- Floor of the cable channel along a 2,200 long machine bed; an energy chain lies and rolls on it.
- The channel is 120 wide between two steel track beams. Datum: its middle, x to the right.
- Underneath: five steel cross beams, 80 wide, at x = −1,060, −365, 0, 530 and 1,060.
- Chain foot: two M5 screws at x = −238, 31 either side of the centre line.
- Cable clamps with M8 studs: x = 270, 570 and 870 on the centre line; x = 240, 540 and 840, 32 to the front.
- A steel connector plate, 120 wide, stands on the right end.
- Someone will step on it: 1 kN. Cables get dragged over its edges.
- No access from below once it is fitted.
- 20 a year.

Nobody can hold a nut under this tray, so every fixing is a thread in the plate itself. That and the footstep set the thickness.

The widest clear gap between cross beams is 615. A 1 kN foot there gives 1,000 × 0.615/4 = 154 N m. An 8 mm plate 118 wide has a section modulus of 1,259 mm³, so it sees 122 MPa, about half the yield of S235. Eight millimetres also gives the M8 studs six turns of thread and the M5 screws, which reach 6 into the plate, seven.

The plate is laser cut to 2,200 x 118, which leaves 1 clear on each side. The channel's full 120 would leave no clearance: if the welded track beams stand even slightly close, a plate of that width will not go down between them. S235 lets it be welded to the beams below and take the connector plate on its end. Corners are rounded to 1 mm and both outlines broken 0.4, so that cables and hands are not cut. The two M5 and six M8 threads go right through.

The connector plate goes down between the same track beams, so its designer is asked to bring its width from 120 to 118 too.

The model, in CadQuery:

```python
"""Chain tray."""

import cadquery as cq


def grid(dx, dy, nx=2, ny=2, at=(0, 0)):
    """A centred rectangular pattern."""
    return [(at[0] + (i - (nx - 1) / 2) * dx, at[1] + (k - (ny - 1) / 2) * dy) for i in range(nx) for k in range(ny)]


EDGE_BREAK, CORNER_R = 0.4, 1  # of cut edges and corners that a hand meets
BED_L = 2200
FOOT_H = 52
BEAM_H = 120
FRAME_Z = FOOT_H + BEAM_H
STEP_W = 200
TRACK_GAP = 320
TRAY_PLAY = 1  # on each side, to go down between the welded track beams
TRAY_W, TRAY_T = TRACK_GAP - STEP_W - 2 * TRAY_PLAY, 8
TRAY_Z = FRAME_Z + TRAY_T
MAINS_LANE = -32
BUNDLE_CLIPS, MAINS_CLIPS = grid(300, 0, 3, 1, (570, 0)), grid(300, 0, 3, 1, (540, MAINS_LANE))
LINK_PITCH = 65
LINK_H = 56
X_CHAIN_FLOOR = [(-872, 213)] + [(-808 + LINK_PITCH * k, TRAY_Z + LINK_H / 2) for k in range(9)]
CHAIN_SCREW = 50
CHAIN_SCREW_GAP = 62


def break_outline(part):
    """Both faces of a cut plate."""
    return part.faces("|Z").edges().chamfer(EDGE_BREAK)


part = (
    cq.Workplane("XY")
    .box(BED_L, TRAY_W, TRAY_T, centered=(True, True, False))
    .edges("|Z")
    .fillet(CORNER_R)
)
part = break_outline(part)

result = (
    part.faces(">Z")
    .workplane(origin=(0, 0, TRAY_T))
    .pushPoints(grid(0, CHAIN_SCREW_GAP, 1, at=(X_CHAIN_FLOOR[-1][0] + CHAIN_SCREW, 0)))
    .hole(5)
    .pushPoints(BUNDLE_CLIPS + MAINS_CLIPS)
    .hole(8)
)
```
